- Stands on a desk's bottom frame, between a compartment on the left and a drawer on the right. It carries up to 250 N from the writing surface and guides the drawer.
- Datum: the desk's centre plane, the frame's top, and the divider's own front end.
- A cross wall stands 354 mm behind. A 6 mm capping on top must finish 105 mm above the frame; a 3 mm strip covers the front end.
- The drawer's side runs 10 mm right of centre and needs 1 mm of play. The compartment's front panel butts against the left face and can be cut to suit.
- 8 × 30 dowels join the neighbours. Front panel: 9 mm back, 20 and 60 up, 18 mm into the panel. Wall: on centre, 20 and 60 up, 12 mm into the wall. Frame: on centre, 37 and 280.5 back, 15 mm into the frame.
- Dry winters, damp summers; 300 a year.

Height matters most, because the writing surface rests on this piece. Plywood hardly changes in height, where a solid board with its grain running front to back would swell and lift the surface.

An 18 mm sheet, centred, puts its right face 9 mm from the centre plane and gives the drawer its 1 mm. The piece is sawn to 354 × 99 mm, leaving 6 mm for the capping. The 250 N is a small load: over the full length it presses with 250 / (18 × 354) = 0.04 MPa.

The holes in the left face are 13 mm deep, so 5 mm of wood stays between them and the drawer's track. Those in the rear end are 19 mm deep and those in the bottom 16, each with 1 mm for glue. The drawer's face is waxed.

The part in CadQuery (millimetres):

```python
"""Divider."""

import cadquery as cq

DEPTH = 600
UNDER, TOP = 600, 745  # underside of the case, writing surface
BOARD = 18
PLY = 6
DECK = TOP - BOARD  # underside of top and lid
BACK_Y = DEPTH - PLY
BAND_T = 3
WELL_Y = 402  # rear edge
RAIL_Y, RAIL_T = 27, 22
RAIL_W = 80
SILL = UNDER + RAIL_T
RUNNER_Y = RAIL_Y + RAIL_W
RUNNER_L = BACK_Y - RAIL_W - RUNNER_Y
MID_Y = RUNNER_Y + RUNNER_L / 2
DIVIDER_Y, WALL_H = RAIL_Y + BAND_T, DECK - SILL
WALL_Y = WELL_Y - BOARD  # front face of the cross wall
CAPPING_T = 6  # the divider's capping carries the front of the lid
FRONT_Y = 14
FRONT_T = 34  # at the lower edge
BOX_Y = FRONT_Y + FRONT_T
DOWEL_D, DOWEL_L, GLUE_ROOM = 8, 30, 1
DEEP, SHALLOW = 15, 12  # a dowel's depth in a thick piece and in the face of a board
WALL_PEG_ZS = (642, 682)

length = WALL_Y - DIVIDER_Y
part = cq.Workplane("XY").box(BOARD, length, WALL_H - CAPPING_T, centered=(True, False, False))

# Dowel holes for the fixed front, in the left face
front_holes = (
    cq.Workplane("YZ", origin=(-BOARD / 2, 0, 0))
    .pushPoints([(BOX_Y - BOARD / 2 - DIVIDER_Y, z - SILL) for z in WALL_PEG_ZS])
    .circle(DOWEL_D / 2)
    .extrude(SHALLOW + GLUE_ROOM)
)

# Dowel holes for the cross wall, in the rear end
wall_holes = (
    cq.Workplane("XZ", origin=(0, length, 0))
    .pushPoints([(0, z - SILL) for z in WALL_PEG_ZS])
    .circle(DOWEL_D / 2)
    .extrude(DOWEL_L - SHALLOW + GLUE_ROOM)
)

# Dowel holes for the front rail and the centre runner, in the lower edge
frame_holes = (
    cq.Workplane("XY")
    .pushPoints([(0, y - DIVIDER_Y) for y in (RAIL_Y + RAIL_W / 2, MID_Y)])
    .circle(DOWEL_D / 2)
    .extrude(DOWEL_L - DEEP + GLUE_ROOM)
)

result = part.cut(front_holes).cut(wall_holes).cut(frame_holes)
```
